Please design the conductor that joins one battery cell to the next. The cells are 16.4 mm across and stand side by side, 17.4 mm between centres, one with its plus end up and the other with its minus end up. The plus pole is 7 mm across; an insulating ring round it, 16 outside and 8 inside, makes that end level with its neighbour's.

Take the midpoint between the two centres as datum. A thin sensing wire is soldered on 3.9 mm to one side of it, square to the line of centres, and then runs up: between the cells from the three links under them, and away from the cells from the two on top. Solder heat should stay away from them.

The current peaks at 17 A. A nylon holder covers the joint and leaves 1 mm of height. The pack is worn on a leg, so it is shaken. Each pack has five, which makes 500 a year.

Both contact faces are level, so the link can be a flat strip with no bend. Copper 0.3 mm thick and 6 wide gives 1.8 mm². Between the cell centres that is about 0.17 milliohm, and 17 A makes only 0.05 W. It is also thin enough to laser-weld to a cell without heating it deeply.

The length is 23 mm, which reaches 2.8 past each cell's centre and covers most of the plus pole's width for the welds. The corners are rounded to 1 mm.

A tongue 2.4 wide stands out 2.1 mm from the middle of one long edge. The wire is soldered there, in the gap between the cells and off their end faces. The strips are laser-cut from sheet, so no stamping tool is needed for 500 a year, and tumbled to take off burrs that could pierce the insulating ring.

CAD program (FreeCAD, mm):

```python
"""Cell link."""

import math
import FreeCAD as App
import Part
from FreeCAD import Vector

CELL_R = 30.2
CELL_STEP = 33.4
LINK_T, LINK_W, LINK_LEN, LINK_TONGUE_W, LINK_TONGUE_R = 0.3, 6, 23, 2.4, 23.8
LINK_R = CELL_R * math.cos(math.radians(CELL_STEP / 2))


def link_outline(play):
    """The tap is soldered to its tongue, away from the cells."""
    x, y = LINK_W / 2 + play, LINK_LEN / 2 + play
    r = 1
    k = r * (1 - math.sqrt(0.5))  # inset of a corner arc's midpoint
    tongue_r = LINK_TONGUE_W / 2 + play
    tongue_x = LINK_TONGUE_R - LINK_R + LINK_TONGUE_W / 2

    outline = [
        Part.LineSegment(Vector(x, -y + r, 0), Vector(x, y - r, 0)),
        Part.Arc(Vector(x, y - r, 0), Vector(x - k, y - k, 0), Vector(x - r, y, 0)),
        Part.LineSegment(Vector(x - r, y, 0), Vector(-x + r, y, 0)),
        Part.Arc(Vector(-x + r, y, 0), Vector(-x + k, y - k, 0), Vector(-x, y - r, 0)),
        Part.LineSegment(Vector(-x, y - r, 0), Vector(-x, tongue_r, 0)),
        Part.LineSegment(Vector(-x, tongue_r, 0), Vector(tongue_x, tongue_r, 0)),
        Part.Arc(Vector(tongue_x, tongue_r, 0), Vector(tongue_x - tongue_r, 0, 0), Vector(tongue_x, -tongue_r, 0)),
        Part.LineSegment(Vector(tongue_x, -tongue_r, 0), Vector(-x, -tongue_r, 0)),
        Part.LineSegment(Vector(-x, -tongue_r, 0), Vector(-x, -y + r, 0)),
        Part.Arc(Vector(-x, -y + r, 0), Vector(-x + k, -y + k, 0), Vector(-x + r, -y, 0)),
        Part.LineSegment(Vector(-x + r, -y, 0), Vector(x - r, -y, 0)),
        Part.Arc(Vector(x - r, -y, 0), Vector(x - k, -y + k, 0), Vector(x, -y + r, 0)),
    ]
    return Part.Face(Part.Wire([c.toShape() for c in outline]))


link = link_outline(0).extrude(Vector(0, 0, LINK_T))

result = link
Part.show(result)
```
